- Sits under each corner of a sheet-steel clip hopper, to soften the vibration that passes between hopper and table.
- The hopper weighs about 50 kg when full and has a tray shaken at 100 Hz. It overhangs one long side of its base: the two corners there carry some 65 kg, and the other two are pulled up with some 15 kg.
- Above: a flat steel base, 8 mm thick, with tapped M8 holes 30 mm from the nearest edge.
- Below: a 20 mm steel table with 9 mm holes.
- An M8 x 40 screw comes up from under the table at each pad and should use the base's full thread.
- Oil mist and dust; 80 a year.

The screw sets the height: 40 mm less 20 mm of table and 8 mm of thread leaves 12 mm for the pad.

A 50 mm disc keeps 5 mm inside the base's edge and gives about 1,900 mm² of rubber. The 65 kg on the two loaded pads press them with 0.17 N/mm², which lets the rubber stay soft without squashing.

NBR stands the oil mist. It is cut from sheet by water jet, with a 9 mm hole for the screw; a laser would char rubber this thick, and a mould would gain nothing for a plain disc.

The screw still joins hopper and table through the middle, so the pad damps the vibration but doesn't isolate it. The screws should be drawn up only until all four pads stay pressed with the hopper full. Drawn so lightly they could shake loose, and without them the full hopper tips over its loaded side, so they must be set with thread locker.

CAD program (build123d, mm):

```python
"""Hopper pad."""

from functools import cache
from build123d import *

RIGHT = (1, 0, 0)
UP = (0, 0, 1)
DOWN = (0, 0, -1)
ORIGIN = (0, 0, 0)
FLOOR = Location()
CLEAR = {3: 3.4, 4: 4.5, 5: 5.5, 6: 6.6, 8: 9, 10: 11, 12: 13.5, 16: 17.5}  # clearance holes


def facing(point, way):
    """A place whose z points along way; its y points up where it can."""
    across = Vector(UP).cross(Vector(way))
    return Plane(point, x_dir=across if across.length > 0.01 else RIGHT, z_dir=way).location


def spots(frame, points, way=UP):
    return [frame * facing(p, way) for p in (points if isinstance(points, list) else [points])]


def boss(d, points, way, length, mode=Mode.ADD):
    with Locations(*spots(FLOOR, points, way)):
        Cylinder(d / 2, length, align=(Align.CENTER, Align.CENTER, Align.MIN), mode=mode)


def drill(d, points, way, depth):
    boss(d, points, way, depth, Mode.SUBTRACT)


def stepped(start, *steps):
    """Cylinders along z, one on the other: (diameter, z where it ends)."""
    for d, end in steps:
        boss(d, (0, 0, start), UP, end - start)
        start = end


@cache
def make_hopper_pad():
    with BuildPart() as piece:
        stepped(-12, (50, 0))
        drill(CLEAR[8], ORIGIN, DOWN, 12)
    return piece.part


result = make_hopper_pad()
```
